A toy robot's head turns by hand on this piece, which joins it to the torso. Heights are in mm above the floor, on the vertical neck axis.

- The torso's two halves close round it from front and back: a square opening of 11.8 from 210.8 up to 213.5, and beneath it the torso's open inside.
- The head's two halves close round it too. Their floor lies from 216.5 to 218.2 and has a round opening of 14.0.
- An O-ring, 11.5 bore and 1.5 cord, brakes the head in that opening.
- The head turns 45° each way. It has two stop ribs above its floor, 9.7 to 11.0 from the axis on the left and right, starting at the seam plane and running forward.
- Four 0.8 wires with a plug of 5.9 x 2.7 pass through.
- It carries the whole toy, 3.7 N, when lifted by the head.
- Quantity: 200,000 a year.

Both neighbours are split shells, so the neck can be one piece that each pair traps, with no screw. It is acetal, because the head slides on it dry.

From below: ears 16.4 mm wide stop it from pulling out, and an 11.6 mm square stem stops it from turning. A 16.6 mm flange sits on the torso. Above it an 11.6 mm groove takes the head's floor with 0.2 mm of room on each face, and leaves (14.0 - 11.6) / 2 = 1.2 mm for the 1.5 mm cord, a squeeze of one fifth. The 17 mm top flange overlaps the 14 mm opening by 1.5 mm all round and carries the toy when it is lifted.

A lug at the back, 90° wide and 11.3 mm in radius, meets a stop rib after 45° either way. The bore tapers from 8.4 to 8.2 mm, so the plug's 6.5 mm diagonal passes.

It is injection moulded. The groove lies across the bore, so two side slides form it, the flange and the stem, and the core forms the ears and the bore.

CAD program (FreeCAD, mm):

```python
"""Neck. Z up. The torso's halves close on its square stem, and the head's on an O-ring in its groove; the wires run through it."""

import math
import FreeCAD as App
import Part
from FreeCAD import Vector

DRAFT = 1.0
PLAY = 0.2
HEAD_FLOOR = (216.5, 218.2)
NECK_D, NECK_BORE, NECK_FLANGE, NECK_TOP, NECK_TURN = 11.6, 8.4, 17, 220.1, 45
NECK_FOOT, NECK_SEAT, NECK_EAR, NECK_LUG = (208.9, 210.7), 213.5, (8.2, 4.4), 11.3  # heights of its ears and its seat; reach and half depth of the ears; reach of the stop lug


def outline(x, y, z, inset, r):
    """A closed rectangle of half sizes x and y at height z, set in by inset, its corners rounded by r."""
    x, y, r = x - inset, y - inset, r - inset
    arcs = []
    for sx, sy, start in ((1, 1, 0), (-1, 1, 90), (-1, -1, 180), (1, -1, 270)):
        centre = Vector(sx * (x - r), sy * (y - r), z)
        arcs.append(Part.makeCircle(r, centre, Vector(0, 0, 1), start, start + 90))
    edges = []
    for arc, following in zip(arcs, arcs[1:] + arcs[:1]):
        edges += [arc, Part.makeLine(arc.Vertexes[-1].Point, following.Vertexes[0].Point)]
    return Part.Wire(edges)


def stack(x, y, *levels, r):
    """An outline carried through levels (z, inset)."""
    return Part.makeLoft([outline(x, y, z, inset, r) for z, inset in levels], True, True)


def prism(x, y, z0, z1, r, draft=DRAFT):
    """An outline at z0, drawn to z1 and narrowing by draft degrees."""
    return stack(x, y, (z0, 0), (z1, abs(z1 - z0) * math.tan(math.radians(draft))), r=r)


def turned(profile):
    """A round body about the Z axis, from (diameter, z) steps."""
    points = [Vector(0, 0, profile[0][1]), *(Vector(d / 2, 0, z) for d, z in profile), Vector(0, 0, profile[-1][1])]
    face = Part.Face(Part.makePolygon(points + points[:1]))
    return face.revolve(Vector(0, 0, 0), Vector(0, 0, 1), 360)


half, (low, top), (reach, deep) = NECK_D / 2, NECK_FOOT, NECK_EAR
beneath, over = HEAD_FLOOR[0] - PLAY, HEAD_FLOOR[1] + PLAY

ears = prism(reach, deep, top, low, r=0.6)
stem = stack(half, half, (low, 0.03), (top, 0), (NECK_SEAT + 0.1, 0), r=0.6)
flanges = turned([(NECK_FLANGE - 0.4, NECK_SEAT + 0.05), (NECK_FLANGE - 0.4, beneath), (NECK_D, beneath), (NECK_D, over), (NECK_FLANGE, over), (NECK_FLANGE - 0.06, NECK_TOP)])
lug = Part.makeCone(NECK_LUG, NECK_LUG - 0.03, NECK_TOP - over, Vector(0, 0, over), Vector(0, 0, 1), 180 - 2 * NECK_TURN)
lug.rotate(Vector(0, 0, 0), Vector(0, 0, 1), NECK_TURN)
bore = turned([(NECK_BORE + 1, low - 0.1), (NECK_BORE, low + 0.6), (NECK_BORE - 0.2, NECK_TOP - 0.6), (NECK_BORE + 0.8, NECK_TOP + 0.1)])

neck = stem.multiFuse([ears, flanges, lug]).removeSplitter()
neck = neck.cut(bore).removeSplitter()

result = neck
Part.show(result)
```
